- Hangs a stock motor under a steel plate and centres it on the spindle above.
- Heights in mm from the plate's underside, on the common axis.
- Plate: bore Ø25 H7, of which the lowest 5 are free for this part. Four M4 screws on Ø38 come down through it into the motor.
- Motor, 57 frame: face Ø57, pilot Ø24.97×2, shaft 21 long from the face. Between motor and adapter lie washers 0.8 thick.
- The spindle's lower end is at +10 and must not touch the motor's shaft.
- A coupling Ø20 joins the two and reaches down to −8.5. It turns at up to 8,500 rpm.
- Load: motor of 0.63 kg, torque up to 0.12 N m.
- Inside a closed case; 500 a year.

The motor's shaft is too long to mount the motor straight on the plate: on its washers it would reach 20.2 mm up, and the spindle begins at 10. A body 12 mm high lowers it to 21 − 12 − 0.8 = 8.2 mm, which leaves 1.8 mm between the shafts.

All the centring faces are round, so the adapter is turned, from S235 steel, and zinc plated. It has the motor's 57 mm diameter.

On top a spigot of 24.97 mm, 3 mm high, enters the plate's bore. Below, a recess of 25 mm, 2 mm deep, takes the motor's pilot. The washers hold the motor 0.8 mm off, so 1.2 mm of the pilot enters, of which 0.9 mm engages past the recess's 0.3 mm chamfer. Recess and rim are turned in one holding, and the spigot then from a collet on that rim, which keeps them concentric.

The through bore of 22.5 mm gives the coupling 1.25 mm all round and leaves the spigot a wall of 1.2 mm. Four 4.5 mm holes pass the motor's screws.

The part in build123d (millimetres):

```python
"""Motor adapter. Houses the coupling's lower half; its recess takes the 57 frame's pilot.
z = 0 is the adapter's underside, 12 below the plate's."""

from build123d import *

CLEAR = {3: 3.4, 4: 4.5, 5: 5.5}  # clearance holes
EDGE = 0.3  # broken edges
MOTOR_D = 57
PILOT_D, PILOT_H, PILOT_PLAY = 25, 2, 0.03
MOTOR_PCD = 38
PLATE_BORE = PILOT_D  # H7
SPIGOT_D, SPIGOT_H, COUPLING_ROOM = PLATE_BORE - PILOT_PLAY, 3, 22.5
ADAPTER_H = 12
MOTOR_HOLES = PolarLocations(MOTOR_PCD / 2, 4).locations


def outline(corners):
    """A sketch through corners (x, y), each rounded if it has a third number."""
    with BuildSketch() as sketch:
        Polygon([corner[:2] for corner in corners], align=None)
        for x, y, radius in (corner for corner in corners if len(corner) == 3):
            fillet(sketch.vertices().sort_by_distance((x, y))[0], radius)
    return sketch.face()


def bevel(d, z, across, along):
    """The two corners of a chamfer where diameter d meets the face at z: on the face, then on the diameter."""
    return [(d / 2 + across, z), (d / 2, z + along)]


ADAPTER_OUTSIDE = bevel(MOTOR_D, 0, -EDGE, EDGE)
ADAPTER_TOP = [*bevel(SPIGOT_D, ADAPTER_H + SPIGOT_H, -EDGE, -EDGE), (SPIGOT_D / 2, ADAPTER_H), *bevel(MOTOR_D, ADAPTER_H, -EDGE, -EDGE)]
ADAPTER_INSIDE = [*bevel(PLATE_BORE, 0, EDGE, EDGE), (PLATE_BORE / 2, PILOT_H),
                  (COUPLING_ROOM / 2, PILOT_H), (COUPLING_ROOM / 2, ADAPTER_H + SPIGOT_H)]

with BuildPart() as adapter:
    revolve(Plane.XZ * outline(ADAPTER_OUTSIDE + ADAPTER_TOP[::-1] + ADAPTER_INSIDE[::-1]), Axis.Z)
    with Locations(MOTOR_HOLES):
        Hole(CLEAR[4] / 2)

result = adapter.part
```
